- Holds a swivelling caster in the foot of a stool's leg. 12,000 a year.
- Datum: the foot's lower edge, heights upward.
- Foot: a round steel shell, 18.5 mm outside and 13.9 inside, closed up to 31 mm and opening into a channel above.
- Caster stem: 10.75 mm across, its tip at 20.5 mm. Its collar, 16 mm across, has its top face 1.5 mm below the datum.
- A 10 mm hardened ball stands on the stem's tip, centred at 25.5 mm, and takes the thrust. It must stay in when the caster is changed.
- A sprung grip ring on the stem, 11.8 mm across in 1.1 mm wire, sits at 14 mm. It must hold the caster when the stool is lifted, yet let it be pulled out.
- Load: 560 N upward, and 10.6 N m from the trailing wheel.

A cup with one solid end suits cold extrusion, so the socket is C10C, 13.94 mm outside and 38 mm long. The closed end, 5.7 mm thick, reaches 37 mm up. There the foot has begun to open, and a weld can reach it. A 17.4 mm lip, 1 mm thick, lies under the foot's edge, so the leg stands on it. The lip clears the stem's collar by 0.5 mm, which leaves all the thrust to the ball.

The stem's bore is 11 mm, with 0.25 mm of play. Side pressure is about 6 × 10,600/(10.75 × 20²) ≈ 15 MPa. Above it a 9.97 mm seat grips the ball by 0.03 mm, and a cone centres it. Bore and seat are reamed after welding, which may distort them.

The grip ring opens into a 12 mm recess. Its lower side is a ramp 0.9 mm long, which closes the ring again when the caster is pulled.

The part in CadQuery (millimetres):

```python
"""Socket. The stem turns in its bore, against a ball that is pressed into the narrower end. The recess has a ramp that lets the grip ring out.

The origin is the underside of the lip, 1 mm below the foot's lower edge. foot_z, fork_z, socket_z and ball_z are heights from the floor."""

from math import radians, sin, tan
import cadquery as cq

foot_z = 53
foot_d = 18.5
leg_t = 2.28
fork_z = 50
stem_d = 11
stem_len = 22
collar_h = 1.5
grip_z = 17
ball_d = 10
socket_len, socket_lip, lip_d, recess_d, recess_w, recess_ramp, recess_lift = 38, 1, 17.4, 12, 1.6, 0.9, 0.4
ball_seat, stem_bore_len = 9.97, 23.5  # the ball is pressed in
socket_d = foot_d - 2 * leg_t
socket_z = foot_z - socket_lip
ball_z = fork_z + collar_h + stem_len + ball_d / 2
socket_depth = ball_z - socket_z + ball_d / 2 / sin(radians(59))  # to the tip of the cone that centres the ball
socket_bore_len, recess_z = socket_depth - ball_seat / 2 / tan(radians(59)), fork_z + grip_z + recess_lift - socket_z

bore, low = stem_d / 2, recess_z - recess_w / 2
cavity = (
    cq.Workplane("XZ")
    .polyline([
        (0, 0),
        (bore + 0.6, 0),
        (bore, 1),
        (bore, low - recess_ramp),
        (recess_d / 2, low),
        (recess_d / 2, low + recess_w),
        (bore, low + recess_w),
        (bore, stem_bore_len),
        (ball_seat / 2, stem_bore_len + 0.3),
        (ball_seat / 2, socket_bore_len),
        (0, socket_depth),
    ])
    .close()
    .revolve(360, (0, 0), (0, 1))
)

socket = (
    cq.Workplane("XY")
    .circle(socket_d / 2)
    .extrude(socket_len)
    .faces(">Z")
    .edges()
    .chamfer(0.5)
    .union(cq.Workplane("XY").circle(lip_d / 2).extrude(socket_lip))
    .cut(cavity)
)

result = socket
```
